Design the socket that carries 32 A, continuously, from a cable core to a 3.6 mm pin in a car's inlet. There are two in each plug, so 60,000 a year.

Measure along its axis from the plug's flange, forward positive. It is loaded from behind into a plastic bore: 7.7 mm across up to a shoulder at 13, then 5.9 mm up to 30.5, where the pin enters. A flat retainer at -10.5, with a 5.7 mm hole, shuts it in; behind that there is room to -25. From -10.5 to -3.5 it is not the plastic but a silicone seal that surrounds the socket, and its 6.5 mm hole must grip all round. The core is 5.26 mm2 of stranded copper, to be crimped.

A close-wound coil of 0.3 mm wire, 1.2 mm long and 4.8 mm inside when fitted, supplies the grip, about 18 N on the pin in all. It must not slip off. Expect damp air and daily plugging.

Since a coil supplies the grip, the socket can be chosen for conduction and need not be a spring alloy. I turn it from brass and plate it with silver against damp and wear.

The 7.5 mm body is trapped between shoulder and retainer with 0.3 mm of end play. Its rear is round and unslit, and stretches the seal's hole by 1 mm. From the tip, a 3.65 mm bore runs 24 mm deep, through the 5.2 mm front part and into the body. Two crossed slits, 0.5 mm wide, divide it into four fingers 23 mm long, which bend easily under the coil.

The coil lies in a groove 0.15 mm deep and 1.4 long, 0.8 mm behind the tip, where it closes the fingers best and can't slide off. Behind the bevelled tip, the section is smallest there: 7.1 mm2, or 4.5 A/mm2.

Behind the retainer a 5.2 mm barrel takes the core in a 3.4 mm hole, 8 mm deep. Its 0.9 mm wall is thin enough to crimp.

The model, in OpenSCAD:

```openscad
// Power contact.

$fn = 96;

FLANGE_T = 3.5;
SPIGOT_L = 7;
SHOULDER_Z = 13;
BARREL_L = 11;
RETAINER_Z = -FLANGE_T - SPIGOT_L;

// barrel's end and both shoulders
end = RETAINER_Z - BARREL_L;
back = RETAINER_Z + 0.2;
root = SHOULDER_Z - 0.1;

SLIT = 0.5;
BORE_PLAY = 0.05;
LEAD_IN = 0.2;
COIL_TURNS = 3;  // a coil draws the four fingers in below the pin's size
COIL_LIP = 0.8;  // it lies in a groove behind their tips
COIL_GROOVE = 0.15;
COIL_PLAY = 0.2;

pin = 3.6;
wire = 3.4;
coil = 0.3;
floor_z = 6;
barrel = 5.2 / 2;
body = 7.5 / 2;
fingers = 5.2 / 2;
bore = (pin + BORE_PLAY) / 2;
tip = 30;

coil_length = (COIL_TURNS + 1) * coil;
eps = 0.01;

module profile() {
    groove = coil_length + COIL_PLAY;
    difference() {
        polygon([
            [0, end], [barrel - LEAD_IN, end], [barrel, end + LEAD_IN],
            [barrel, back], [body, back], [body, root - LEAD_IN],
            [body - LEAD_IN, root], [fingers, root],
            [fingers, tip - LEAD_IN], [fingers - LEAD_IN, tip], [0, tip]
        ]);
        translate([fingers - COIL_GROOVE, tip - COIL_LIP - groove])
            square([2 * COIL_GROOVE, groove]);
    }
}

module pin_bore() {
    translate([0, 0, floor_z])
        cylinder(r = bore, h = tip - floor_z + eps);
    translate([0, 0, tip - LEAD_IN])
        cylinder(r1 = bore, r2 = bore + LEAD_IN + eps, h = LEAD_IN + eps);
}

module slits() {
    depth = tip - floor_z - 1;
    for (a = [0, 90])
        rotate([0, 0, a])
            translate([-SLIT / 2, -2 * body, tip - depth])
                cube([SLIT, 4 * body, depth + eps]);
}

module wire_hole() {
    translate([0, 0, end - eps])
        cylinder(d = wire, h = BARREL_L - 3 + eps);
}

module contact() {
    difference() {
        rotate_extrude() profile();
        pin_bore();
        slits();
        wire_hole();
    }
}

contact();
```
